Needed: 400 housings a year for the built-in motor of a valve actuator. The housing holds the stator and the rear bearing, and closes the motor against a chamber that floods (IP67). Distances run into the motor from the joint face on the gear case.

- Gear case: flat face with four M8 threads at the corners of a 108 mm square.
- End shield, 115.9 mm across, stands 8 mm proud of that face and carries the front bearing.
- Stator: steel, 110 mm across, from 44 to 124 mm. Its winding heads, 100 mm across, reach 22 mm further at both ends.
- Air gap between rotor and stator: 0.3 mm.
- Rear bearing: 35 mm outside, from 158 to 169 mm, with a wave washer behind it, 1.5 mm thick as fitted.
- Motor: 550 W, 3.75 N m, up to ten strokes of 32 s in a row. The stator must stay tight with the housing at 100 °C.

An air gap of 0.3 mm leaves little room for error between stator and rotor. The shell is therefore a one-piece cup whose bores narrow from the mouth inward: 116 mm on the end shield, 109.84 mm for the stator, 35 mm for the rear bearing. All three can be turned from the open end in one clamping.

A356 carries the windings' heat outward and keeps the actuator light. It also grows more than the steel stator, so the stator is shrunk in by 0.16 mm. At 100 °C the fit loses 110 × 10e-6 × 80 = 0.09 mm and still grips. For assembly, warming the shell by 120 K opens it by 110 × 22e-6 × 120 = 0.29 mm. A step at 124 mm stops the stator.

The shell clears the end shield's face by 0.3 mm, so the joint closes on its flange, where an O-ring lies in a 2 mm groove.

It is sand cast, since 400 a year don't pay for a die. The outside tapers toward the closed end so that the pattern draws.

The model, in CadQuery:

```python
"""Motor shell. Origin: the middle of its joint face."""

from math import acos, cos, degrees, hypot, radians, sin, sqrt
import cadquery as cq

MOTOR_FLANGE_R = 76
MOTOR_EAR = 54
MOTOR_FLANGE_T = 24
MOTOR_SCREW_SEAT = 11
SHELL_R = 66
SHELL_L = 181
SHIELD_D = 116
SHIELD_HALF = 8
SHIELD_GAP = 0.3
STATOR_D = 110
STATOR_FROM = 44
STATOR_L = 80
MOTOR_REAR_BEARING, MOTOR_REAR_AT = (15, 35, 11), 158  # 6202
WAVE_WASHER = (29, 34.5, 1.5)
STATOR_SHRINK = 0.16
CLEARANCE = {3: 3.4, 4: 4.5, 5: 5.5, 6: 6.6, 8: 9, 10: 11, 12: 13.5, 14: 15.5, 20: 22}  # ISO 273
DRAFT = 1.5  # degrees, on cast walls
MOTOR_GROOVE = 122, 129.2, 2


def polar(r, angle, centre=(0, 0)):
    return centre[0] + r * cos(radians(angle)), centre[1] + r * sin(radians(angle))


def outline(points):
    """A closed sketch; a third number rounds that corner."""
    corners = [point[:2] for point in points]
    sketch = cq.Sketch().polygon(corners + corners[:1])
    for u, v, r in (point for point in points if len(point) == 3):
        sketch = sketch.reset().vertices(cq.selectors.NearestToPointSelector((u, v, 0))).fillet(r)
    return sketch.reset()


def turned(points):
    """Revolves a half section of (radius, height) points about Z."""
    return cq.Workplane("XZ").placeSketch(outline(points)).revolve(360, (0, 0, 0), (0, 1, 0))


def eared(r, ear):
    """A round flange that runs out along tangents into an ear at each screw."""
    reach = MOTOR_EAR * sqrt(2)
    spread = degrees(acos((r - ear) / reach))
    flange = cq.Workplane("XY").moveTo(*polar(r, 45 - spread))
    for way in (45, 135, 225, 315):
        place = polar(reach, way)
        flange = (
            flange.lineTo(*polar(ear, way - spread, place))
            .threePointArc(polar(ear, way, place), polar(ear, way + spread, place))
            .lineTo(*polar(r, way + spread))
            .threePointArc(polar(r, way + 45), polar(r, way + 90 - spread))
        )
    return flange.close()


def on_flange_rim(edge):
    """The sharp edge around the top of the flange."""
    return all(
        p.z > MOTOR_FLANGE_T - 4 and hypot(p.x, p.y) > MOTOR_FLANGE_R - 2
        for p in (edge.startPoint(), edge.endPoint())
    )


def shell_outside():
    corner = MOTOR_EAR * sqrt(2) + 13
    body = turned([
        (0, 0),
        (corner, 0),
        (corner, MOTOR_FLANGE_T - 2),
        (SHELL_R + 1.5, MOTOR_FLANGE_T, 4),
        (SHELL_R - 1.5, SHELL_L, 8),
        (0, SHELL_L),
    ])
    body = body.intersect(eared(MOTOR_FLANGE_R, 12).extrude(SHELL_L, taper=DRAFT))
    return body.edges().filter(on_flange_rim).fillet(3)


def screws(d, start, depth):
    """Cylinders at the motor's screws, from one level up."""
    return (
        cq.Workplane("XY", origin=(0, 0, start))
        .rect(2 * MOTOR_EAR, 2 * MOTOR_EAR, forConstruction=True)
        .vertices()
        .circle(d / 2)
        .extrude(depth)
    )


floor, r, fit = MOTOR_REAR_AT + MOTOR_REAR_BEARING[2] + WAVE_WASHER[2], MOTOR_REAR_BEARING[1] / 2, (STATOR_D - STATOR_SHRINK) / 2
step = SHIELD_HALF + SHIELD_GAP

inside = turned([
    (0, 0),
    (SHIELD_D / 2 + 0.5, 0),
    (SHIELD_D / 2, 1),
    (SHIELD_D / 2, step),
    (STATOR_D / 2 + 0.5, step),
    (STATOR_D / 2 + 0.5, STATOR_FROM - 3),
    (fit, STATOR_FROM),
    (fit, STATOR_FROM + STATOR_L),
    # behind the stator, as far as the bearing's boss
    (STATOR_D / 2 - 2.5, STATOR_FROM + STATOR_L),
    (STATOR_D / 2 - 3.5, SHELL_L - 9, 6),
    (r + 8, SHELL_L - 9, 3),
    (r + 7, MOTOR_REAR_AT),
    (r + 1, MOTOR_REAR_AT),
    (r, MOTOR_REAR_AT + 1),
    (r, floor),
    (r - 3, floor),
    (r - 3, floor + 3),
    (0, floor + 3),
])

groove_inner, groove_outer, groove_depth = MOTOR_GROOVE
groove = cq.Workplane("XY").circle(groove_outer / 2).circle(groove_inner / 2).extrude(groove_depth)

result = (
    shell_outside()
    .cut(inside)
    .cut(groove)
    .cut(screws(CLEARANCE[8], 0, MOTOR_FLANGE_T))
    .cut(screws(16, MOTOR_SCREW_SEAT, MOTOR_FLANGE_T + 6 - MOTOR_SCREW_SEAT))
)
```
